- Carries the hinge of a drop-out fuse, from which the opened fuse tube hangs, and the outgoing cable.
- All positions are from the middle of the insulator's end face, x outward and z up. That face looks 45° up and outward, with M8 holes 34 mm up and down its slope.
- Hinge bracket: its upright back is at x −24.6, from z 71.4 to 103.4, with two M8 bolts at z 81.4, y ±10. Its cheeks lap the arm's edges, 51 mm apart, and close over it at z 105.4.
- A 3 mm copper strap lies between the arm and everything bolted to its outer side.
- Cable lug: flat, two M8 at 30 mm, pulling 250 N outward.
- Worst load: the falling tube hits a hard stop on the bracket, an estimated 115 Nm that tips the bracket outward.
- Outdoors by the sea, 3,000 a year.

The blow of the falling tube sets the thickness. On a 50 × 8 mm bar, 115 Nm makes 216 MPa in the full section. Beside an insulator bolt hole 41 mm is left, and the stress is 115,000 / (41 × 8² / 6) = 263 MPa. S355 carries that without yielding. A 6 mm bar would see 467 MPa there and stay bent.

The arm is laser cut and bent twice, 45° from upright to insulator face and 25° to the lug's pad, then galvanised. Both inner radii are 12 mm, 1.5 times the thickness, and the copper strap nests in them with 9 mm.

At 50 mm wide it has 0.5 mm of play on each side between the bracket's cheeks, and its top stays 1 mm below them.

The pad droops 20° and has its holes 15 and 45 mm from the end. Its corners are rounded to 6 mm. All holes are 9 mm for M8.

The model, in build123d:

```python
"""Hinge arm."""

from math import cos, radians, sin, tan
from build123d import *

LEAN, CROSS_Z, SEAT = 45, 41, 68  # the insulators' axes cross at CROSS_Z; the seats lie SEAT along them
M5_HOLE = 5.5
M8_HOLE = 9
POST_L = 548
HEAD_PITCH = 68
BAR_W = 50
STRAP_T = 3
ARM_X = 400
ARM_SLOPE, PAD_L, PAD_DROOP, PAD_HOLES = 48, 81, 20, (15, 45)  # two M8 studs for a cable lug
HINGE_ARM_T, HINGE_ARM_R = 8, 12  # this arm stops the falling tube
HINGE_BAR_T = HINGE_ARM_T + STRAP_T
HINGE_ARM_TOP, HINGE_BOLT_Z, HINGE_BOLT_Y = 581, 558, 10
TOP_X, TOP_Z = (SEAT + POST_L) * sin(radians(LEAN)), CROSS_Z + (SEAT + POST_L) * cos(radians(LEAN))
UP = (Align.CENTER, Align.CENTER, Align.MIN)


def polar(r, angle, about=(0, 0)):
    return about[0] + r * cos(radians(angle)), about[1] + r * sin(radians(angle))


def outline(*corners):
    """A face through corners (x, y) or (x, y, radius)."""
    with BuildSketch() as sketch:
        with BuildLine():
            FilletPolyline(*[c[:2] for c in corners], radius=[c[2] if c[2:] else 0 for c in corners], close=True)
        make_face()
    return sketch.sketch


def beside(line, distance):
    """The polyline that runs at this distance on the left of line."""
    left = [(Vector(b) - Vector(a)).normalized().rotate(Axis.Z, 90) for a, b in zip(line, line[1:])]
    return [tuple(Vector(p) + (a + b) * (distance / (1 + a.dot(b))))[:2] for p, a, b in zip(line, left[:1] + left, left + left[-1:])]


def strip(line, t, *radii):
    """Section of a bent strip that lies on the left of line, with the inner radius of each bend."""
    near, far = list(line), beside(line, t)
    for i, r in enumerate(radii, 1):
        left = (Vector(line[i]) - Vector(line[i - 1])).cross(Vector(line[i + 1]) - Vector(line[i])).Z > 0
        near[i], far[i] = (*near[i], r + t * left), (*far[i], r + t * (not left))
    return outline(*near, *far[::-1])


def facing(x, z, angle, y=0):
    """A place whose z axis points at this angle from +x toward +z."""
    return Pos(x, y, z) * Rot(0, 90 - angle, 0)


HEAD_HOLES = [Pos(s * HEAD_PITCH / 2, 0) for s in (-1, 1)]
UPRIGHT = ARM_X - TOP_X
ELBOW, WRIST = (UPRIGHT, -UPRIGHT * tan(radians(LEAN))), polar(ARM_SLOPE, -LEAN)
PAD_END = polar(PAD_L, -PAD_DROOP, WRIST)
FLANGE_BOLTS = [Rot(0, LEAN, 0) * hole for hole in HEAD_HOLES]
PAD_BOLTS = [facing(*PAD_END, 90 - PAD_DROOP) * Pos(-s, 0) for s in PAD_HOLES]
HINGE_BOLTS = [facing(UPRIGHT, HINGE_BOLT_Z - TOP_Z, 0, s * HINGE_BOLT_Y) for s in (-1, 1)]
HINGE_LINE = [(UPRIGHT, HINGE_ARM_TOP - TOP_Z), ELBOW, WRIST, PAD_END]
section = strip(HINGE_LINE, HINGE_ARM_T, *[HINGE_ARM_R] * 2)
bolts = HINGE_BOLTS
screws = ()

with BuildPart() as part:
    with BuildSketch(Plane.XZ):
        add(section)
    extrude(amount=BAR_W / 2, both=True)
    fillet([e for e in part.edges().filter_by_position(Axis.X, PAD_END[0] - 1, POST_L) if e.length < HINGE_BAR_T], 6)
    for places, d in ((FLANGE_BOLTS + PAD_BOLTS + bolts, M8_HOLE), (screws, M5_HOLE)):
        for place in places:
            with Locations(place):
                Cylinder(d / 2, HINGE_BAR_T, align=UP, mode=Mode.SUBTRACT)

result = part.part
```
